This is the wall plate of a CF40 vacuum feedthrough, 400 a year, baked at 165 °C. The port fixes 69.85 across, 12.7 thick, six 6.75 holes on 58.7 (one on +y), a knife edge of 41.9 lying 0.65 under the vacuum face with a 20 degree outer flank, and a 48.3 gasket recess; helium must reach the gasket. From the axis, three 4.76 tubes are furnace-brazed in at (0, 11.43) and (±5.08, -10.16), with filler rings laid on the vacuum side; they already carry slight bends of radius 100. At (±11.43, 0) two coax receptacles, with a shoulder 9.5 across and 1 thick and a 4.7 barrel behind it, are welded in from the vacuum side. On the same centres, 12.55 housing feet are tacked to the air face and must resist a 100 N sideways pull 29 above it.

The plate is welded and furnace-brazed, so I use 304L, whose low carbon suits that heat. It is turned from bar, then drilled, reamed and slotted. The knife edge and recess wall are left until after brazing.

- **Tube seats:** reamed to 4.82 for a braze gap of 0.03 a side. A 5.4 countersink holds the filler ring. From the air side a 5.4 relief, 5 deep, leaves a seat only 6.2 long, so the bent tubes pass and helium reaches the braze.
- **Receptacle seats:** 9.6 across and 1 deep, putting the shoulder's edge flush with the floor for welding. The 6.75 hole clears the barrel by 1 all round.
- **Housing seats:** 12.6 across and 2 deep, so the wall helps the tacks against the pull. About 3 of steel remains to the nearest tube relief.
- **Helium:** two opposed grooves, 1 wide and 1.6 deep, run from the recess to the rim.

The part in build123d (millimetres):

```python
"""Flange."""

from math import radians, tan
from build123d import *

FLANGE_D, FLANGE_T = 69.85, 12.7
RIM_CHAMFER, BACK_CHAMFER = 0.6, 1.0
BOLTS, BOLT_D, BOLT_CIRCLE, BOLT_SINK, BOLT_FRONT_SINK = 6, 6.75, 58.7, 7.6, 7.3
RECESS_D, FLOOR = 48.3, 1.2
KNIFE_D, KNIFE_TIP, KNIFE_ANGLE, KNIFE_BACK_ANGLE = 41.9, 0.65, 20, 60
ROOT_R = 0.2  # the insert's nose, between the knife's flank and the recess wall
KNIFE_ROOT = KNIFE_TIP + (RECESS_D - KNIFE_D) / 2 * tan(radians(KNIFE_ANGLE))
FLOOR_R = KNIFE_D / 2 - (FLOOR - KNIFE_TIP) / tan(radians(KNIFE_BACK_ANGLE))
GROOVE_W, GROOVE_DEPTH = 1, 1.6
TUBE_SEAT, TUBE_SINK = 4.82, 5.4  # reamed for a braze gap of 0.03 a side; the filler ring lies in the countersink
TUBE_RELIEF, RELIEF_DEPTH = 5.4, 5  # lets the tube's set pass, and helium reach the braze
SHELL_SEAT, SHELL_SEAT_DEPTH, COAX_HOLE = 9.6, 1, BOLT_D
HOUSING_SEAT, HOUSING_SEAT_DEPTH = 12.6, 2
PORT_R, WATER_PITCH, WATER_DROP = 11.43, 10.16, 10.16
SIDES = (-1, 1)
AIR_PORT = (0, PORT_R)
WATER_PORTS = [(side * WATER_PITCH / 2, -WATER_DROP) for side in SIDES]
COAX_PORTS = [(side * PORT_R, 0) for side in SIDES]
BOLT_HOLES = [tuple(at.position)[:2] for at in PolarLocations(BOLT_CIRCLE / 2, BOLTS, 90)]
EDGE = 0.3
UP = (Align.CENTER, Align.CENTER, Align.MIN)

r, root = FLANGE_D / 2, (RECESS_D / 2, KNIFE_ROOT)
with BuildPart() as flange:
    with BuildSketch(Plane.XZ) as half:
        Polygon((0, FLOOR), (FLOOR_R, FLOOR), (KNIFE_D / 2, KNIFE_TIP), root, (RECESS_D / 2, 0), (r - RIM_CHAMFER, 0),
                (r, RIM_CHAMFER), (r, FLANGE_T - BACK_CHAMFER), (r - BACK_CHAMFER, FLANGE_T), (0, FLANGE_T), align=None)
        fillet(half.vertices().sort_by_distance(root)[0], ROOT_R)
    revolve(axis=Axis.Z)
    with BuildSketch():  # leak-test grooves
        with PolarLocations(r, 2):
            SlotCenterToCenter(FLANGE_D - RECESS_D, GROOVE_W)
    extrude(amount=GROOVE_DEPTH, mode=Mode.SUBTRACT)
    with Locations(*COAX_PORTS):
        Cylinder(SHELL_SEAT / 2, FLOOR + SHELL_SEAT_DEPTH, align=UP, mode=Mode.SUBTRACT)
    with Locations((0, 0, FLANGE_T)):
        with Locations(*BOLT_HOLES):
            CounterSinkHole(BOLT_D / 2, BOLT_SINK / 2, counter_sink_angle=90)
        with Locations(AIR_PORT, *WATER_PORTS):
            CounterBoreHole(TUBE_SEAT / 2, TUBE_RELIEF / 2, RELIEF_DEPTH)
        with Locations(*COAX_PORTS):
            CounterBoreHole(COAX_HOLE / 2, HOUSING_SEAT / 2, HOUSING_SEAT_DEPTH)
    chamfer(flange.edges(Select.LAST).group_by(Axis.Z)[-1], EDGE)
    with Locations(*BOLT_HOLES), Locations(Rot(X=180)):
        CounterSinkHole(BOLT_D / 2, BOLT_FRONT_SINK / 2, counter_sink_angle=90)
    with Locations(AIR_PORT, *WATER_PORTS), Locations(Pos(Z=FLOOR) * Rot(X=180)):
        CounterSinkHole(TUBE_SEAT / 2, TUBE_SINK / 2, counter_sink_angle=90)

result = flange.part
```
